Design the platform at the top of a drone's mast. It carries a satellite receiver in its cover above and a compass below, about 25 g together.

Datum: x forward from the aircraft's axis, y to the side from its centre plane.
- It fits between two mast plates, 1.5 mm thick, with inner faces at y = ±35.25. Each has a level slot of 17.4 x 1.8 mm with round ends, centred at x = -27.
- The receiver's cover is 35 mm long and 46 mm wide, centred at x = -28.5. Four 2.2 mm screws on a 25 x 36 mm pattern come up from below.
- The compass is 18 x 26 mm, on the same centre, with M2 screws at y = ±10.
- Landings reach 3 g. No magnetic material.
- 100 a year.

At 3 g the load is under 1 N, so the thinnest sheet that fits the slots will do: 1.5 mm phenolic laminate, routed. It is neither magnetic nor conductive, which suits the compass.

The plate is 42 mm long, a little more than the cover, and fills the 70.5 mm between the mast plates. That makes it a spacer as well as a platform. On each side a 14 mm tenon enters the slot and ends flush with the mast plate's outer face, where it is glued. The roots of the tenons keep the router's 0.8 mm radius, and the slots are long enough to take it.

All six holes are 2.4 mm, which clears both screw sizes. Two slots of 26 x 6 mm at y = ±27, outside the cover, save weight where nothing is mounted.

CAD program (build123d, mm):

```python
"""Shelf."""

from build123d import *

THIN = 1.5
ROOT_R = 0.8  # least inside radius that the router leaves
M2_HOLE = 2.4
CHEEK_Y = 36
MAST_HALF = CHEEK_Y - THIN / 2
SHELF_REAR = -50
SHELF_FRONT = -8
SHELF_TENON_X = -27
SHELF_TENON = 14
BOX_X = -28.5
BOX_HOLES = (25, 36)
COMPASS_HOLE = 10


def square(half_x, half_y=None):
    """The four corners of a centred pattern."""
    return [(sx * half_x, sy * (half_y or half_x)) for sx, sy in ((1, 1), (-1, 1), (-1, -1), (1, -1))]


def nearest(sketch, *points):
    return [sketch.vertices().sort_by_distance((*p, 0))[0] for p in points]


with BuildPart() as shelf:
    with BuildSketch() as plan:
        with Locations(((SHELF_REAR + SHELF_FRONT) / 2, 0)):
            RectangleRounded(SHELF_FRONT - SHELF_REAR, 2 * MAST_HALF, 3)
        with Locations((SHELF_TENON_X, 0)):
            Rectangle(SHELF_TENON, 2 * (MAST_HALF + THIN))
        fillet(nearest(plan, *[(SHELF_TENON_X + x, y) for x, y in square(SHELF_TENON / 2, MAST_HALF)]), ROOT_R)
        with Locations((BOX_X, 27), (BOX_X, -27)):
            SlotOverall(26, 6, mode=Mode.SUBTRACT)
    extrude(amount=THIN)
    with Locations((BOX_X, 0)):
        with Locations(*square(BOX_HOLES[0] / 2, BOX_HOLES[1] / 2), (0, COMPASS_HOLE), (0, -COMPASS_HOLE)):
            Hole(M2_HOLE / 2)

result = shelf.part
```
